Inside a 160 mm chuck, one ring must turn the key's motion into equal travel of three jaws. Heights are from the chuck's back. The ring runs on a hub of 71.96 mm in a chamber 127 mm across, whose roof is at 44.9 mm; a cover supports it from below at 30.92 mm, out to 41.5 mm radius. Three bevel pinions with 8 teeth and a 30 degree pressure angle lie radially at 21.5 mm height and mesh from 42 mm radius outward; their pitch radius is 10.5 mm at 63 mm from the chuck's axis. The jaws have teeth 3.8 mm thick at 8 mm pitch, reaching down to 42 mm. A key puts 80 N m on one pinion, and the jaws must hold when it is taken away. Quantity: 1,500 a year, greased for life.

The ring is 126 mm across with a 72 mm bore. To match the pinions it has 48 bevel teeth below, so 80 N m on the key becomes up to 480 N m here.

On top stands a spiral ridge 4 mm wide, which leaves the jaw teeth 0.2 mm of play. It runs 2.75 turns. At its steepest its slope is 8 / (2π × 38.7) = 0.033, well under the friction of greased steel, so the jaws hold without the key.

Between tooth roots and spiral 6.8 mm of solid web remains. The roots are rounded to 1 mm to lower the notch stress.

The blank is turned from 20MnCr5, the bevel teeth are milled and the ring is case-hardened. Hardening moves the spiral, so it is eroded to size afterwards. The ridge ends 0.05 mm below the chamber's roof.

The model, in CadQuery:

```python
"""Scroll."""

from math import cos, pi, radians, sin, sqrt, tan
import cadquery as cq

END_PLAY = 0.05
CHAMBER_Z = 44.9
CHUCK_HUB_D = 72
JAW_SLOT_Z = 41.5
SCROLL_D, SCROLL_PITCH, SPIRAL = 126, 8, (120, 1110)
SCROLL_TEETH, PINION_TEETH, BEVEL_ANGLE, BEVEL_START, BEVEL_PLAY, BEVEL_ROOT_R = 48, 8, 30, 42, 0.15, 1
SCROLL_ADDENDUM = 2.35
PINION_Z = 21.5
BEVEL_MODULE = SCROLL_D / SCROLL_TEETH
PINION_R = BEVEL_MODULE * PINION_TEETH / 2
VEE_RISE = (PINION_R + (pi * BEVEL_MODULE / 2 + BEVEL_PLAY) / 2 / tan(radians(BEVEL_ANGLE))) / (SCROLL_D / 2)
SCROLL_BACK = PINION_Z + VEE_RISE * BEVEL_START


def polar(r, angle):
    return r * cos(radians(angle)), r * sin(radians(angle))


def spiral_r(angle):
    """Radius of the middle of the scroll's ridge."""
    return CHUCK_HUB_D / 2 + SCROLL_PITCH * angle / 360


def spiral(outline, start, end, shift=0):
    step = 45 if end > start else -45
    for a in range(start, end, step):
        outline = outline.threePointArc(*[polar(spiral_r(a + b) + shift, a + b) for b in (step / 2, step)])
    return outline


def ridge(half):
    """The spiral ridge with its round ends."""
    start, end = SPIRAL

    def tip(a, way):
        (x, y), (dx, dy) = polar(spiral_r(a), a), polar(half, a + way)
        return x + dx, y + dy

    outline = cq.Workplane("XY", origin=(0, 0, JAW_SLOT_Z)).moveTo(*polar(spiral_r(start) - half, start))
    outline = spiral(outline, start, end, -half)
    outline = outline.threePointArc(tip(end, 90), polar(spiral_r(end) + half, end))
    outline = spiral(outline, end, start, half)
    outline = outline.threePointArc(tip(start, -90), polar(spiral_r(start) - half, start))
    return outline.close()


def scroll_section(top, back=SCROLL_BACK):
    rise = (PINION_R - SCROLL_ADDENDUM) / (SCROLL_D / 2)
    corners = [(CHUCK_HUB_D, back), (2 * BEVEL_START, back), (2 * BEVEL_START, PINION_Z + rise * BEVEL_START),
               (SCROLL_D, PINION_Z + rise * SCROLL_D / 2), (SCROLL_D, top), (CHUCK_HUB_D + 1, top),
               (CHUCK_HUB_D, top - 1)]
    return cq.Workplane("XZ").polyline([(d / 2, z) for d, z in corners]).close()


root_line = cq.Plane(origin=(0, 0, PINION_Z), xDir=(0, 1, 0), normal=(1, 0, VEE_RISE))
deep = 2.4 * BEVEL_MODULE
half = deep * sqrt(1 + VEE_RISE**2) * tan(radians(BEVEL_ANGLE))


def vee(r):
    size = r / (SCROLL_D / 2)
    return (
        cq.Sketch()
        .polygon([(0, 0), (-half * size, -deep * size), (half * size, -deep * size), (0, 0)])
        .vertices(">Y")
        .fillet(BEVEL_ROOT_R)
        .reset()
        .moved(cq.Location((0, 0, r)))
    )


gap = cq.Workplane(root_line).placeSketch(vee(BEVEL_START - 1), vee(SCROLL_D / 2 + 2)).loft(ruled=True)
gaps = (
    cq.Workplane("XY")
    .polarArray(0, 0, 360, SCROLL_TEETH)
    .eachpoint(lambda loc: gap.val().moved(loc))
)

scroll = (
    scroll_section(JAW_SLOT_Z)
    .revolve(360, (0, 0), (0, 1))
    .cut(gaps)
    .union(ridge(SCROLL_PITCH / 4).extrude(CHAMBER_Z - END_PLAY - JAW_SLOT_Z))
)

result = scroll
```
